A servo motor hangs on its machine by this flange, which also carries the front bearing with 265 N sideways on it. With z = 0 at the mounting face and rearward positive, the machine offers an 80 mm bore for a 3 mm pilot and M6 bolts on a 100 circle at 45 degrees; the bearing, 40 x 12, lies at z = 8 to 20 and must be held both ways without play; a 35 x 7 shaft seal may be fitted in front, its rear at z = 5; and a circlip on the shaft, 24 across, just ahead of the bearing, must stay reachable from the front. The housing starts at z = 10.9 with a 74 bore to be sealed against splashes, M4 threads on an 85 circle at 35 degrees and every 90, and a 3.1 dowel hole at radius 40.4, 45 degrees; windings begin at z = 28, the room is 100 mm square, and 1,500 are made a year.

A square plate with a deep bearing boss would waste most of a milled block, so I cast it in A356 in a permanent mould and machine the faces that locate. The plate is 89 square. Behind it, six ribs about 5 thick tie the boss to the spigot, with drafted pockets between them.

The boss ends at z = 26, 2 short of the windings. A lip with a 33 opening stops the bearing's outer ring and leaves the shaft's circlip in reach. Behind the bearing, the groove has a flank slanted at 15 degrees: a bevelled circlip spreads along it and wedges the ring against the lip, so no play remains.

The spigot is 73.96 across and 6 long, with an O-ring groove that squeezes a 1.5 cord to 1.2. The M4 heads sink 7.5 deep, below the mounting face, and leave 3.4 of metal under them. Their counterbores nick the pilot's rim by 1.5.

The model, in FreeCAD:

```python
"""Front flange."""

import math
import FreeCAD as App
import Part
from FreeCAD import Vector

FRAME = 89
LEAD_IN = 0.5
DRAFT = 2
CAST_R = 2
M4_CLEAR = 4.5
DOWEL_D = 3
DOWEL_RADIUS = 40.4
DOWEL_HOLE_DEPTH = 6.5
DOWEL_DRILL, DOWEL_DRILL_DEPTH = 2.8, 7
FRONT_DOWEL_ANGLE = 45
FLANGE_T, FLANGE_R = 10.9, 9
PILOT_D, PILOT_H = 80, 3
PILOT_RECESS_D, PILOT_RECESS = 70, 0.8
BOLT_PCD, BOLT_HOLE_D, HOLE_CHAMFER = 100, 7, 0.3
FRONT_SCREW_PCD, FRONT_SCREW_ANGLE = 85, 35
FRONT_CBORE_D, FRONT_CBORE = 8, 7.5
SEAL_D, X_SEAL_FLOOR, SEAL_LIP_D = 35, 5, 33  # seat for an optional DIN 3760 shaft seal 15 x 35 x 7
FRONT_BOSS_D, FRONT_NOSE_D, X_FRONT_BOSS = 50, 48, 26
X_FLANGE_WEB, FLANGE_RIBS, FLANGE_RIB_T = 5, 6, 4
SPIGOT_L, SPIGOT_PLAY, SPIGOT_INSIDE_D = 6, 0.04, 65
FRONT_SEAT_D = 74
ORING_GROOVE_W, ORING_GROOVE_DEPTH, ORING_AT = 2, 1.2, 3
FRONT_BEARING = (17, 40, 12, 24.4)  # 6203
X_FRONT_BEARING = 8
X_FRONT_SHOULDER = X_FRONT_BEARING + FRONT_BEARING[2]
BORE_CLIP_T = 1.75
BORE_GROOVE_D, BORE_GROOVE_RELIEF, BEVEL_ANGLE, BEVEL_D = 42.5, 0.3, 15, 39.4


def polar(radius, angle, z=0):
    return Vector(radius * math.cos(math.radians(angle)), radius * math.sin(math.radians(angle)), z)


BOLT_HOLES = [polar(BOLT_PCD / 2, 45 + 90 * k) for k in range(4)]
FRONT_SCREWS = [polar(FRONT_SCREW_PCD / 2, FRONT_SCREW_ANGLE + 90 * k) for k in range(4)]
FRONT_DOWEL = polar(DOWEL_RADIUS, FRONT_DOWEL_ANGLE)


def turned(points):
    """A solid of revolution about z from its half section, as (diameter, z)."""
    section = [Vector(d / 2, 0, z) for d, z in points]
    face = Part.Face(Part.makePolygon(section + section[:1]))
    return face.revolve(Vector(0, 0, 0), Vector(0, 0, 1), 360)


def blind_hole(d, depth, drill, drill_depth):
    """A tapped or reamed hole with its drilled lead and point, from z = 0 down."""
    point = drill / 2 / math.tan(math.radians(70))
    return turned([(0, 0), (d, 0), (d, -depth), (drill, -depth), (drill, -drill_depth), (0, -drill_depth - point)])


def dowel_hole(d):
    return blind_hole(d, DOWEL_HOLE_DEPTH, DOWEL_DRILL, DOWEL_DRILL_DEPTH)


def spigot_section(seat_d, face, way):
    """Outside of a spigot with O-ring groove and lead-in, from the end face at z = face outward."""
    d, groove = seat_d - SPIGOT_PLAY, seat_d - 2 * ORING_GROOVE_DEPTH
    near, far = ORING_AT - ORING_GROOVE_W / 2, ORING_AT + ORING_GROOVE_W / 2
    steps = [(d, 0), (d, near), (groove, near), (groove, far), (d, far), (d, SPIGOT_L - LEAD_IN), (d - 2 * LEAD_IN, SPIGOT_L)]
    return [(dia, face + way * z) for dia, z in steps]


def arc(centre, radius, start, end):
    """An arc about centre from the start angle to the end angle."""
    points = [centre + polar(radius, a) for a in (start, (start + end) / 2, end)]
    return Part.Arc(*points).toShape()


def pocket_section(boss_d, rib_t, pitch, inset, z):
    """Outline of the pocket between the ribs at 0 and at pitch degrees, drawn in by inset."""
    corner = CAST_R + 1
    r_in, r_out = boss_d / 2 + corner, SPIGOT_INSIDE_D / 2 - corner
    a_in, a_out = [math.degrees(math.asin((rib_t / 2 + corner) / r)) for r in (r_in, r_out)]
    r = corner - inset
    axis = Vector(0, 0, z)
    in_1, out_1 = polar(r_in, a_in, z), polar(r_out, a_out, z)
    in_2, out_2 = polar(r_in, pitch - a_in, z), polar(r_out, pitch - a_out, z)
    side_1, side_2 = polar(r, 270), polar(r, pitch + 90)
    return Part.Wire([
        arc(in_1, r, a_in + 180, 270),
        Part.LineSegment(in_1 + side_1, out_1 + side_1).toShape(),
        arc(out_1, r, 270, 360 + a_out),
        arc(axis, r_out + r, a_out, pitch - a_out),
        arc(out_2, r, pitch - a_out, pitch + 90),
        Part.LineSegment(out_2 + side_2, in_2 + side_2).toShape(),
        arc(in_2, r, pitch + 90, pitch - a_in + 180),
        arc(axis, r_in - r, pitch - a_in, a_in),
    ])


def cast_pockets(boss_d, rib_t, ribs, depth):
    """Drafted pockets between a bearing boss, its ribs and the spigot, from z = 0 down."""
    pitch = 360 / ribs
    mouth = pocket_section(boss_d, rib_t, pitch, 0, 0)
    floor = pocket_section(boss_d, rib_t, pitch, depth * math.tan(math.radians(DRAFT)), -depth)
    pocket = Part.makeLoft([floor, mouth], True, True)
    pocket = pocket.makeFillet(CAST_R, [e for e in pocket.Edges if e.CenterOfMass.z < -depth + 0.01])
    return [pocket.rotated(Vector(0, 0, 0), Vector(0, 0, 1), k * pitch) for k in range(ribs)]


def flange_pockets():
    top = X_FRONT_BOSS + 2
    pockets = cast_pockets(FRONT_BOSS_D, FLANGE_RIB_T, FLANGE_RIBS, top - X_FLANGE_WEB)
    return [pocket.translated(Vector(0, 0, top)) for pocket in pockets]


def bevel(d):
    """How far the bore circlip's bevel, and the groove's flank on which it bears, lie behind the front bearing at this diameter."""
    return BORE_CLIP_T - (d - BEVEL_D) / 2 * math.tan(math.radians(BEVEL_ANGLE))


seat_d, groove_start = FRONT_BEARING[1], X_FRONT_SHOULDER - BORE_GROOVE_RELIEF
recess = PILOT_RECESS - PILOT_H

part = Part.makeBox(FRAME, FRAME, FLANGE_T, Vector(-FRAME / 2, -FRAME / 2, 0))
part = part.makeFillet(FLANGE_R, [e for e in part.Edges if abs(e.CenterOfMass.z - FLANGE_T / 2) < 0.01])
part = part.makeChamfer(HOLE_CHAMFER, [e for e in part.Edges if e.CenterOfMass.z < 0.01])

# pilot
pilot = turned([(0, 0), (PILOT_D, 0), (PILOT_D, LEAD_IN - PILOT_H), (PILOT_D - 2 * LEAD_IN, -PILOT_H),
                (PILOT_RECESS_D + 2 * PILOT_RECESS, -PILOT_H), (PILOT_RECESS_D, recess), (0, recess)])

# spigot and bearing boss
spigot_end = FLANGE_T + SPIGOT_L
spigot = turned([(0, FLANGE_T), *spigot_section(FRONT_SEAT_D, FLANGE_T, 1), (FRONT_NOSE_D, spigot_end),
                 (FRONT_NOSE_D, X_FRONT_BOSS), (0, X_FRONT_BOSS)])
part = part.fuse(pilot).fuse(spigot).removeSplitter()
for pocket in flange_pockets():
    part = part.cut(pocket)

# seal seat, lip, bearing seat and circlip groove
part = part.cut(turned([
    (0, recess), (SEAL_D + 2 * HOLE_CHAMFER, recess), (SEAL_D, recess + HOLE_CHAMFER), (SEAL_D, X_SEAL_FLOOR), (SEAL_LIP_D, X_SEAL_FLOOR),
    (SEAL_LIP_D, X_FRONT_BEARING), (seat_d, X_FRONT_BEARING), (seat_d, groove_start), (BORE_GROOVE_D, groove_start),
    *[(d, X_FRONT_SHOULDER + bevel(d)) for d in (BORE_GROOVE_D, seat_d)],
    (seat_d, X_FRONT_BOSS - LEAD_IN), (seat_d + 2 * LEAD_IN, X_FRONT_BOSS), (0, X_FRONT_BOSS)]))

for p in BOLT_HOLES:
    part = part.cut(Part.makeCylinder(BOLT_HOLE_D / 2, FLANGE_T, p))
    part = part.cut(Part.makeCone(BOLT_HOLE_D / 2 + HOLE_CHAMFER, BOLT_HOLE_D / 2, HOLE_CHAMFER, p))

# the counterbores also cut into the rim of the pilot
below = PILOT_H + 1
for p in FRONT_SCREWS:
    part = part.cut(Part.makeCylinder(FRONT_CBORE_D / 2, FRONT_CBORE + below, p - Vector(0, 0, below)))
    part = part.cut(Part.makeCylinder(M4_CLEAR / 2, FLANGE_T + 1, p))

part = part.cut(dowel_hole(DOWEL_D).translated(FRONT_DOWEL + Vector(0, 0, FLANGE_T)))

result = part
Part.show(result)
```
